This is one side of a caster fork on a slow farm cart. From the wheel's axle, the fork's 10 mm top plate has its upper face 202 mm above and runs from 15 to 245 mm ahead; the swivel axis is 150 mm ahead. The cheek joins the side edge of that plate. A fixed head begins 15 mm above the plate and must be cleared as the fork turns. The 20 mm axle ends against the cheek's inner face and is tapped M12. The tyre has a radius of 183 mm and throws up mud and stones. One wheel carries 2.5 kN, normally shared by two cheeks. The cart's mass matters. The shop needs 80 cheeks a year.

The cheek joins an axle to a plate that lies above and ahead of it, so it is a leaning flat shape: narrow at the axle, and as long as the top plate where it is welded. That spreads the offset load over a weld about 230 mm long. I cut it by laser from 6 mm S355, which needs no folding.

A hole of 12.5 mm takes the M12 bolt that clamps the axle's end. The material goes only about 30 mm below the axle, so it stays well above the ground.

The middle of the plate does little, so a four-sided window takes out about 0.55 kg. It leaves a bar about 50 mm wide behind it and one about 60 mm wide below. Even if the rear bar of one cheek carried the whole wheel load alone, at most 29 mm off its middle, it would see 2,500 / (50 x 6) = 8 MPa of compression and 2,500 N x 29 mm / 2,500 mm³ = 29 MPa of bending. The window's corners have 10 mm radii so that cracks don't start there.

The model, in build123d:

```python
"""Fork cheek: y runs forward from the cart's rear axle and z up from the ground, so the wheel's axle lies at y 1650, z 183."""

import math
from build123d import *

def sin(degrees):
    return math.sin(math.radians(degrees))


def tan(degrees):
    return math.tan(math.radians(degrees))


WHEELBASE = 1650
FRONT_AXLE_Z = 183
FORK_T = 6
FORK_TOP = 385
FORK_Y = (1665, 1895)


def route(points, radii=0, close=False):
    """A line through the points, with its corners rounded."""
    points = [Vector(p) for p in points]
    count = len(points)
    corners = range(count) if close else range(1, count - 1)
    radii = radii if isinstance(radii, list) else [radii] * len(corners)
    turns = [] if close else [[points[0]]]
    for k, radius in zip(corners, radii):
        corner = points[k]
        back, on = (points[k - 1] - corner).normalized(), (points[(k + 1) % count] - corner).normalized()
        half = back.get_angle(on) / 2
        middle = corner + (back + on).normalized() * (radius / sin(half) - radius)
        turns.append([corner + back * (radius / tan(half)), middle, corner + on * (radius / tan(half))] if radius else [corner])
    turns.append(turns[0][:1] if close else [points[-1]])
    edges = []
    for turn, following in zip(turns, turns[1:]):
        if len(turn) == 3:
            edges.append(Edge.make_three_point_arc(*turn))
        edges.append(Edge.make_line(turn[-1], following[0]))
    return Wire(edges)


def outline(*corners):
    """A face with these corners, each (u, v) or (u, v, radius)."""
    face = Face(route([c[:2] for c in corners], [c[2] if len(c) > 2 else 0 for c in corners], close=True))
    return face if face.normal_at().Z > 0 else -face


with BuildPart() as cheek:
    with BuildSketch(Plane.YZ):
        add(outline((FORK_Y[0], FORK_TOP, 3), (1592, 172, 12), (1648, 150, 50), (1822, 215, 12), (FORK_Y[1] + 4, FORK_TOP, 3)))
        add(outline((1705, 348, 10), (1662, 222, 10), (1790, 268, 10), (1828, 348, 10)), mode=Mode.SUBTRACT)
        with Locations((WHEELBASE, FRONT_AXLE_Z)):
            Circle(6.25, mode=Mode.SUBTRACT)
    extrude(amount=FORK_T / 2, both=True)

result = cheek.part
```
